At each end of an air cylinder's stroke a soft ring stops the piston, so 60,000 are needed a year. It sits in a round recess, 1.0 mm deep, whose wall widens from 15.4 mm at the mouth to 16.4 mm at the floor with a 0.2 mm corner radius. It must go in by hand and stay there without glue. The flat face that strikes it is 17 mm across, with a hole of up to 9 mm in its middle, and must meet it 2.5 mm above the recess floor. At one end a 10 mm rod slides through it. Each stop takes 0.16 J at 500 mm/s, while the air behind the piston pushes on with up to 314 N. Afterwards, compressed air from outside the ring has to reach the whole face at once. The air is oily, at -10 to 60 °C.

Snapping in and taking repeated blows both ask for an elastomer, and 60,000 a year for moulding: TPU. The ring is 15.4 mm across and 2.5 mm high. Near its foot a barb adds 0.35 mm all round, which makes 16.1 mm. It squeezes through the 15.4 mm mouth and then springs out into the wider part of the recess.

The 11 mm bore clears the rod by 0.5 mm a side and leaves 91 mm² of section, or about 66 mm² at the notched top face. If the ring yields 0.4 mm, the air's push adds 314 × 0.0004 ≈ 0.126 J to the blow's 0.16 J. The peak force is then 2 × 0.286 / 0.0004 ≈ 1,430 N, or about 22 MPa on the top face; this is to be tested.

Four notches, 2 mm wide and 0.6 mm deep, cross the top face from rim to bore, so air gets under the piston at once. The mould parts on the crest of the barb, which lets both sides release.

CAD program (CadQuery, mm):

```python
"""Cushion. Its barbed foot stands on z = 0; the notches let air under the piston at the stroke's end."""

import cadquery as cq

EDGE = 0.2  # edge break
LEAD_IN = 0.3
CUSHION_D, CUSHION_BORE, CUSHION_PROUD = 15.4, 11, 1.5
CUSHION_BARB = 0.35
NOTCH_WIDTH, NOTCH_DEPTH, NOTCHES = 2, 0.6, 4
RECESS_DEPTH = 1


height, rim, hole = RECESS_DEPTH + CUSHION_PROUD, CUSHION_D / 2, CUSHION_BORE / 2
cushion = (
    cq.Workplane("XZ")
    .polyline([(hole, 0), (rim, 0), (rim + CUSHION_BARB, LEAD_IN), (rim, RECESS_DEPTH), (rim - EDGE, height), (hole, height)])
    .close()
    .revolve(360, (0, 0, 0), (0, 1, 0))
)
notches = (
    cq.Workplane("XY")
    .workplane(offset=height)
    .polarArray(rim, 0, 360, NOTCHES)
    .rect(rim, NOTCH_WIDTH)
    .extrude(-NOTCH_DEPTH)
)

result = cushion.cut(notches)
```
